A mower's battery must not creep about on its steel deck while the machine works across a 40-degree bank. Design the tray that locates it; 300 a year.

The battery is a 10 kg block, 260 x 150 mm and 140 high. It rests on a foam pad that is 4 mm thick under load. A strap over the top, not part of this job, holds the battery down. Its legs stand at both short ends, with their inner faces 134 mm from the battery's centre. The cutter motor's flange is 83 mm from that centre, beside a long edge. The tray sits on the flat 3 mm mild steel deck and stays there for good.

Some water will get in, and must not stand round the battery.

Down a 40-degree bank the battery pushes sideways with 10 × 9.81 × sin 40 = 63 N. A low rim takes that, since the strap deals with lifting.

The tray is 2 mm DC01, laser cut, folded up on four sides and welded to the deck. The inside leaves 1 mm round the battery, so the outside is 266 × 156 mm. That keeps 1 mm to the strap's legs and 5 mm to the motor's flange.

The rim is 22 mm high. Floor and pad use up 6 mm of it, so 16 mm overlaps the battery. Even with the push at the very top of a short side, the bend sees about 63 × 20 / 100 = 13 MPa.

The rims' ends taper by 14 mm and the corners stay open. That saves four welds, and water runs out there.

With a taper of 8 mm the rims would collide just above the bends: 4 mm up, it takes only 8 × 4 / 22 = 1.5 mm off each end, and the next rim is 2 mm thick, so they would overlap by 0.5 mm and couldn't be folded square. The 14 mm take off 14 × 4 / 22 = 2.5 mm there and leave a gap of 0.5 mm.

CAD program (CadQuery, mm):

```python
"""Battery tray."""

import math
import cadquery as cq

CORNER_RELIEF = 0.5
BATTERY_L = 260
BATTERY_W = 150
TRAY_T = 2
TRAY_H = 22
TRAY_PLAY = 1
TRAY_TAPER = 14  # the taper keeps the rims apart just above their bends

LENGTH = BATTERY_L + 2 * (TRAY_PLAY + TRAY_T)
WIDTH = BATTERY_W + 2 * (TRAY_PLAY + TRAY_T)
BEND_R = 2 * TRAY_T  # outer radius; the inner radius is TRAY_T


def flange(length, width):
    """The wall along X on the -Y side of a length x width floor, with its bend."""
    foot = length / 2 - TRAY_TAPER * BEND_R / TRAY_H
    rim = length / 2 - TRAY_TAPER
    wall = (
        cq.Workplane("XZ", origin=(0, -width / 2 + TRAY_T, 0))
        .polyline([(-foot, BEND_R), (foot, BEND_R), (rim, TRAY_H), (-rim, TRAY_H)])
        .close()
        .extrude(TRAY_T)
    )

    y = -width / 2 + BEND_R  # the bend's axis
    c = math.sqrt(0.5)
    inner = BEND_R - TRAY_T
    bend = (
        cq.Workplane("YZ")
        .moveTo(y, 0)
        .threePointArc((y - BEND_R * c, BEND_R - BEND_R * c), (y - BEND_R, BEND_R))
        .lineTo(y - inner, BEND_R)
        .threePointArc((y - inner * c, BEND_R - inner * c), (y, TRAY_T))
        .close()
        .extrude(length / 2 - BEND_R - CORNER_RELIEF, both=True)
    )
    return wall.union(bend)


tray = cq.Workplane("XY").box(
    LENGTH - 2 * BEND_R, WIDTH - 2 * BEND_R, TRAY_T, centered=(True, True, False)
)
long_side = flange(LENGTH, WIDTH)
short_side = flange(WIDTH, LENGTH)
for side, angle in ((long_side, 0), (short_side, 90), (long_side, 180), (short_side, 270)):
    tray = tray.union(side.rotate((0, 0, 0), (0, 0, 1), angle))

result = tray
```
